- Closes the rear of a mobile robot and carries its controls.
- Datum: the robot's vertical centre axis and the floor. The end is round, 474 mm in radius. The shell's opening is 490 mm wide and ends 158.6 mm up; a steel rim ends below at 52 mm.
- Units, by angle toward the robot's left and height:
  - stop-button well, 66 mm: 18.6°, 101 mm
  - isolator, 22 mm barrel with a 3 mm key 11.35 mm above centre: 9.5°, 120 mm
  - charging block, 84 × 26 mm, M4 threads 50 mm each side: 0°, 80 mm
  - obstacle sensor, 56 × 22 mm, M4 threads 36 mm each side: 0°, 132 mm
  - push button, 19 mm: −12.4°, 132 mm
  - speaker, 38 mm: −18.6°, 90 mm
- Held by two nylon brackets, 20 mm wide, bonded behind it at 25° each side from 55 to 110 mm up, and screwed to the robot's floor plate.
- Loads: hands on the switches, contacts pressing at the dock.
- 300 a year, indoors.

The end curves only one way, so flat sheet can follow it. I laser-cut 3.04 mm 5052 and roll it to 474 mm outside. That needs no tool of its own, which suits 300 a year, and metal this thick stays firm under the isolator's nut and the dock's push.

The panel spans 31° each side, 488 mm across, and stands from 53 to 158 mm. That leaves 0.9 mm at each side, 0.6 mm above and 1 mm over the rim. The coats on both edges take about 0.15 mm of the last, and a welded rim can stand a few tenths high: with a gap of only 0.2 mm, the panel could sit on the rim and hold its brackets off the floor plate. The upper corners are rounded at 12 mm.

Openings are 0.5 to 1 mm larger than their units. The isolator's hole has a 3.2 mm notch, so the switch cannot turn with its handle. Block and sensor have 4.5 mm screw holes beside them. The speaker sounds through seven 5 mm holes, which keep fingers off its cone. Between block and sensor 27 mm of sheet remains. The panel is powder coated.

The model, in CadQuery:

```python
"""Rear panel."""

from math import cos, radians, sin
import cadquery as cq


def polar(r, angle, centre=(0, 0)):
    return centre[0] + r * cos(radians(angle)), centre[1] + r * sin(radians(angle))


def circle_of(count, d, start=0, centre=(0, 0)):
    return [polar(d / 2, start + k * 360 / count, centre) for k in range(count)]


CLEAR = {3: 3.4, 4: 4.5, 5: 5.5, 6: 6.6, 8: 9}
SILL_Z = 52
SILL_GAP = 1  # over the welded rim: room for both coats and a rim that stands high
REAR_PANEL_R, REAR_PANEL_ANGLE, REAR_PANEL_TOP, REAR_PANEL_CORNER = 474, 31, 158, 12
STOP_AT = (18.6, 101)
BUTTON_D = 19
BARREL_D = 22
NOTCH_W = 3.2
NOTCH_AT = (0, 11.35)
CUP_D = 66
ISOLATOR_AT, CHARGER_AT, RANGER_AT, RELEASE_AT, SPEAKER_AT = (9.5, 120), (0, 80), (0, 132), (-12.4, 132), (-18.6, 90)
CHARGER_SIZE = (84, 26)
RANGER_SIZE = (56, 22)
FLANGE_EAR = 8
THIN_T = 3.04


def on_rear(spot):
    """A plane on the skin: x level, y up the slope, z outward."""
    azimuth = 90 - spot[0]
    return cq.Plane(
        origin=(*polar(REAR_PANEL_R, azimuth), spot[1]),
        xDir=(*polar(1, azimuth + 90), 0),
        normal=(*polar(1, azimuth), 0),
    )


def rounded(w, h, r):
    return cq.Sketch().rect(w, h).vertices().fillet(r)


def ears(size):
    return [(s * (size[0] / 2 + FLANGE_EAR), 0) for s in (-1, 1)]


def rear_panel_cutouts():
    """(place, outline) of every opening in the rear panel"""
    rounds = [
        (STOP_AT, [(0, 0)], CUP_D + 0.6),
        (RELEASE_AT, [(0, 0)], BUTTON_D + 0.5),
        (SPEAKER_AT, [(0, 0), *circle_of(6, 18)], 5),
        (CHARGER_AT, ears(CHARGER_SIZE), CLEAR[4]),
        (RANGER_AT, ears(RANGER_SIZE), CLEAR[4]),
    ]
    isolator = cq.Sketch().circle((BARREL_D + 0.5) / 2).push([NOTCH_AT]).circle(NOTCH_W / 2)
    return (
        [(spot, cq.Sketch().push(spots).circle(d / 2)) for spot, spots, d in rounds]
        + [(ISOLATOR_AT, isolator)]
        + [(spot, rounded(w + 1, h + 1, 3)) for spot, (w, h) in ((CHARGER_AT, CHARGER_SIZE), (RANGER_AT, RANGER_SIZE))]
    )


part = (
    cq.Workplane("XZ")
    .center(REAR_PANEL_R - THIN_T / 2, (REAR_PANEL_TOP + SILL_Z + SILL_GAP) / 2)
    .rect(THIN_T, REAR_PANEL_TOP - SILL_Z - SILL_GAP)
    .revolve(
        2 * REAR_PANEL_ANGLE,
        (-(REAR_PANEL_R - THIN_T / 2), 0, 0),
        (-(REAR_PANEL_R - THIN_T / 2), 1, 0),
    )
    .rotate((0, 0, 0), (0, 0, 1), 90 - REAR_PANEL_ANGLE)
    .edges("%LINE and >Z")
    .fillet(REAR_PANEL_CORNER)
)

for spot, cutout in rear_panel_cutouts():
    part = part.cut(cq.Workplane(on_rear(spot)).workplane(offset=-10).placeSketch(cutout).extrude(11))

result = part
```
